- One of three equal jaws, spaced 120 degrees apart, inside a band that closes the large glass joint of a rotary evaporator's condenser. 4,500 a year.
- Datum: the joint's middle plane and the condenser's axis.
- Glass: two flanges, 132 mm across, each 6 mm thick at the rim. Their backs slope at 20 degrees, getting thicker inward, and are free down to 58 mm from the axis.
- Band: stainless steel, 0.8 mm thick and 28 mm high, 73.2 mm inside radius when closed. It carries the jaws, is painted with them after welding, and is drawn tight by a toggle latch.
- Task: turn the band's inward pull into a squeeze on the rubber ring between the flanges, and let go when the latch opens. Under vacuum the air itself adds 0.1 N/mm2 x pi x 58^2 = 1.06 kN.

A band can only pull inward, while the rubber ring needs a squeeze along the axis. Each jaw is therefore a wedge-shaped channel whose two wings lie on the sloping backs of the flanges. Without friction, 1 N inward gives 1 / (2 x tan 20) = 1.4 N on each flange. The jaws let go by themselves only if the friction is below the slope's tangent, 0.36. Paint on clean glass can have more than that, and dry steel, where the paint wears through, has about 0.5 to 0.7, so bare jaws could stick when the latch opens. Both wings are therefore lined on the inside with self-adhesive PTFE tape, 0.13 mm thick, put on after welding and painting; its friction is about 0.1. In a channel without room for it, the tape would set each jaw 0.13 / sin 20 = 0.4 mm further out, and the band couldn't close to its 73.2 mm. The channel is therefore 0.13 / cos 20 = 0.14 mm wider on each side of the middle plane.

The wings are 9 mm long and reach 4.4 mm in over the rim. Behind the rim, 5 mm stays free, so the channel's floor never meets the glass before the wings are tight.

The jaw is 20 mm wide and flat across. Its two edges touch the round band and its middle stands 0.7 mm off. On the glass it bears only along its middle line, which I accept because the air helps to press.

Laser-cut 304 sheet, 1.5 mm thick, takes the two bends at a radius of one thickness, and it welds to the stainless band.

CAD program (build123d, mm):

```python
"""Clamp jaw. The condenser's axis is the y axis and the joint's middle plane is y = 0; JOINT_Z cancels out."""

import math
from build123d import *

JOINT_Z = 729
RIM_R = 66
RIM_T = 6
RIM_ANGLE = 20
BAND_R = 74
BAND_T = 0.8
JAW_T = 1.5
JAW_W = 20
TAPE_T = 0.13  # PTFE tape on the inside of both wings, put on after painting; not drawn, but the channel leaves room for it


def polar(r, angle):
    return r * math.cos(math.radians(angle)), r * math.sin(math.radians(angle))


def corners(points):
    """(x, y), (x, y, radius) for a rounded corner, (x, y, xm, ym) for an arc to here: as a chain of (end, arc's middle or None)."""
    chain = []
    for k, p in enumerate(points):
        here = Vector(*p[:2])
        if len(p) == 3:
            a, b = [(Vector(*q[:2]) - here).normalized() for q in (points[k - 1], points[(k + 1) % len(points)])]
            half = math.acos(a.dot(b)) / 2
            reach = p[2] / math.tan(half)
            chain += [(here + a * reach, None), (here + b * reach, here + (a + b).normalized() * (p[2] / math.sin(half) - p[2]))]
        else:
            chain.append((here, Vector(*p[2:]) if len(p) == 4 else None))
    return chain


def outline(points, plane=Plane.XY):
    chain = corners(points)
    edges = [Edge.make_line(a, b) if mid is None else Edge.make_three_point_arc(a, mid, b)
             for (a, _), (b, mid) in zip(chain[-1:] + chain, chain) if (a - b).length > 1e-6]
    face = Face(Wire(edges))
    return plane * (face if face.normal_at().Z > 0 else -face)


def strip(start, heading, moves, t, plane=Plane.XY):
    """A bent strip from the side: lengths, and (angle, inside radius) for bends. The metal lies left of the path."""
    at, under, over = Vector(*start), [start], []
    left = lambda r, a: Vector(*polar(r, a + 90))
    for move in moves:
        back = tuple(at + left(t, heading))[:2]
        if isinstance(move, tuple):
            angle, r = move[0], move[1] + t if move[0] > 0 else -move[1]
            centre, mid, heading = at + left(r, heading), heading + angle / 2, heading + angle
            at = centre - left(r, heading)
            under.append(tuple(at)[:2] + tuple(centre - left(r, mid))[:2])
            over.append(back + tuple(centre - left(r - t, mid))[:2])
        else:
            at += Vector(*polar(move, heading))
            under.append(tuple(at)[:2])
            over.append(back)
    return outline([*under, tuple(at + left(t, heading))[:2], *over[::-1]], plane)


def bores(holes):
    """What these holes take away; threads at their major diameter."""
    cuts = []
    for h in holes:
        mouth = Plane(h["at"], z_dir=h["along"])
        for d, depth in (h.get("ream", h["d"]), h["depth"]), (h.get("tap"), h.get("tap_depth")):
            if d:
                cuts.append(Solid.make_cylinder(d / 2, depth + 0.5, mouth.offset(-0.5)))
        if sink := h.get("countersink"):
            cuts.append(Solid.make_cone(sink / 2 + 0.5, 0, sink / 2 + 0.5, mouth.offset(-0.5)))
    return cuts


def rim_back(r, way):
    """A point on the sloping back of a flange; way is 1 for the upper one."""
    return r, JOINT_Z + way * (RIM_T + (RIM_R - r) * math.tan(math.radians(RIM_ANGLE)))


JAW_BACK = math.sqrt((BAND_R - BAND_T) ** 2 - (JAW_W / 2) ** 2)
JAW_WING = 9


def jaw_path():
    turn = 90 - RIM_ANGLE
    half = rim_back(JAW_BACK - JAW_T, 1)[1] - JOINT_Z - JAW_T * math.tan(math.radians(turn / 2)) + TAPE_T / math.cos(math.radians(RIM_ANGLE))
    bend, wing = Vector(*polar(2 * JAW_T, -turn)), Vector(*polar(JAW_WING, RIM_ANGLE))
    start = Vector(JAW_BACK - 2 * JAW_T, -half) + bend - wing
    return tuple(start)[:2], RIM_ANGLE, [JAW_WING, (turn, JAW_T), 2 * half, (turn, JAW_T), JAW_WING], JAW_T


path = jaw_path()
width = JAW_W
holes = ()

with BuildPart() as bent:
    extrude(strip(*path), width / 2, both=True)
    if holes:
        add(bores(holes), mode=Mode.SUBTRACT)

result = bent.part
```
